- Covers the painted sheet metal of a sloping display panel and gives it a surface that wipes clean.
- Datum: the panel's lower left corner, x to the right and y up the slope.
- Panel: 269 mm wide between two side walls and 140 mm long; flat from y 1.5 to 138.5, where bends begin.
- Screen: glass of 145 x 113 mm centred at (88, 70), 1 mm below the panel's surface.
- Nine key caps, 16 x 12 mm, stand 4 mm above the panel: six at x 197, y 20 to 120 in steps of 20; the others at (231, 30), (243, 78) and (243, 105).
- Load: finger pressure and cleaning cloths.
- One per machine, 120 a year.

A film must lie flat to stay stuck, so this one stops short of everything that rises from the panel: 1 mm from each side wall and 1.5 mm from where each bend begins. That gives 267 x 134 mm, with 2 mm corners.

It is 0.8 mm polycarbonate. The key caps still stand 3.2 mm above it, so a finger finds them.

Each key has an opening of 17 x 13 mm, 0.5 mm clear all round, so that a cap cannot catch on the film. The screen's opening is 146 x 114 mm, with the same clearance. The narrowest web, between the six stacked keys, is 7 mm wide.

The film is laser cut. At 120 a year a cutting die would not pay, and a changed key layout costs only a new cutting file.

CAD program (build123d, mm):

```python
"""Display overlay. The origin lies on the panel's lower edge, 171 mm to the right of its lower left corner; z 0 is the panel's surface."""

from build123d import *

FILM = 0.8
DISPLAY_HOOD = dict(x=(-171, 98), z=(804, 980), foot=-12, tilt=17, length=140)
SCREEN_AT, SCREEN = (-83, 70), (146, 114)
KEY = (16, 12)
RED_KEYS = [(26, 20 + 20 * j) for j in range(6)] + [(72, 105), (60, 30)]
START_KEY = (72, 78)
CUT = Mode.SUBTRACT


def span(pair):
    return pair[1] - pair[0]


def prism(corners, z, plane=Plane.XY, radius=0, mode=Mode.ADD):
    """A polygon, its corners rounded, extruded between two heights over a plane."""
    with BuildSketch(plane.offset(z[0]), mode=Mode.PRIVATE) as section:
        Polygon(*corners, align=None)
        if radius:
            fillet(section.vertices(), radius)
    extrude(section.sketch, span(z), dir=plane.z_dir, mode=mode)


def window(x, y, z, plane=Plane.XY, radius=0, mode=CUT):
    prism([(x[0], y[0]), (x[1], y[0]), (x[1], y[1]), (x[0], y[1])], z, plane, radius, mode)


def key_holes(points, z):
    with BuildSketch(Plane.XY.offset(z[0]), mode=Mode.PRIVATE) as holes:
        with Locations(*points):
            RectangleRounded(KEY[0] + 1, KEY[1] + 1, 2)
    extrude(holes.sketch, span(z), mode=CUT)


def display_openings(z):
    key_holes(RED_KEYS + [START_KEY], z)
    window(*[(c - size / 2, c + size / 2) for c, size in zip(SCREEN_AT, SCREEN)], z, radius=3)


def overlay(hood):
    window((hood["x"][0] + 1, hood["x"][1] - 1), (3, hood["length"] - 3), (0, FILM), radius=2, mode=Mode.ADD)


with BuildPart() as film:
    overlay(DISPLAY_HOOD)
    display_openings((0, FILM))

result = film.part
```
